An air muscle pulls a robot's joint by a 3 mm steel rope, and this plug shuts the muscle's moving end and holds the rope. The port has a plain 16.9 mm seat for a 13 x 2 O-ring over its first 3 mm, then an M16 x 1.5 thread to 13 mm, and behind that the muscle is open inside to at least 17 mm diameter. The rope ends in a sleeve of 5.6 x 30 mm, which pulls against the tip of a hollow M8 screw, 20 mm long under its head; the screw has a 4 mm high lock nut and must set the rope 3 mm either way. At 1,700 N and 6 bar no air may escape along the rope, and the yearly need is 24.

The muscle is hollow, so the rope's end can hide inside it and add no length to the drive. A blind nose does that. With the nut and 3 mm of travel under its head the screw reaches 13 mm in, and 16 at its deepest. The 30 mm sleeve then ends at 46, so I bore 6.8 mm wide and 47 deep and leave 4 mm of solid end to hold the air.

The M8 thread is 17 mm deep, and 10 mm of it still grips with the screw at its outermost. The nose is 10 mm across, well inside the muscle. Turned from 6061-T6, the plug carries the pull through its 13.7 mm seal relief: 97 mm² round the M8 thread, or 18 MPa. A thin 18 mm hexagon takes the spanner.

The part in FreeCAD (millimetres):

```python
"""Rope plug. Shuts a swing or knee muscle's free end (M16 x 1.5); the rope's sleeve lies in its nose, behind the tension screw."""

import math

import FreeCAD as App
import Part
from FreeCAD import Vector

PORT_THREAD, PORT_L = 16, 12  # M16 x 1.5 of the muscle's cone
PLUG_AF = 18
PLUG_HEAD = 3
PLUG_NOSE = (10, 15)
TENSION_D = 8
ROPE_PLUG_L, ROPE_PLUG_TAP, ROPE_PLUG_BORE = 48, 17, (6.8, 47)


def half_section(points):
    """The outline (radius, z) of a round piece."""
    corners = [Vector(r, 0, z) for r, z in points]
    return Part.Face(Part.makePolygon(corners + corners[:1]))


RELIEF_D = 13.7
RELIEF_W = 3
PORT_PROFILE = [(RELIEF_D / 2, 0), (RELIEF_D / 2, RELIEF_W), (PORT_THREAD / 2, RELIEF_W), (PORT_THREAD / 2, PORT_L - 1.2), (PORT_THREAD / 2 - 1.2, PORT_L)]


def muscle_plug(length):
    nose = PLUG_NOSE[0] / 2
    radius = PLUG_AF / 2 / math.cos(math.pi / 6)
    corners = [Vector(radius * math.cos(i * math.pi / 3), radius * math.sin(i * math.pi / 3), 0) for i in range(6)]
    head = Part.Face(Part.makePolygon(corners + corners[:1])).extrude(Vector(0, 0, -PLUG_HEAD))
    section = half_section([(0, 0), *PORT_PROFILE, (nose, PORT_L), (nose, length), (0, length)])
    return head.fuse(section.revolve(Vector(0, 0, 0), Vector(0, 0, 1), 360)).removeSplitter()


face = Vector(0, 0, -PLUG_HEAD)
bore_d, bore_depth = ROPE_PLUG_BORE
plug = muscle_plug(ROPE_PLUG_L)
plug = plug.cut(Part.makeCylinder(TENSION_D / 2, ROPE_PLUG_TAP, face))
plug = plug.cut(Part.makeCylinder(bore_d / 2, bore_depth, face))

result = plug.removeSplitter()
Part.show(result)
```
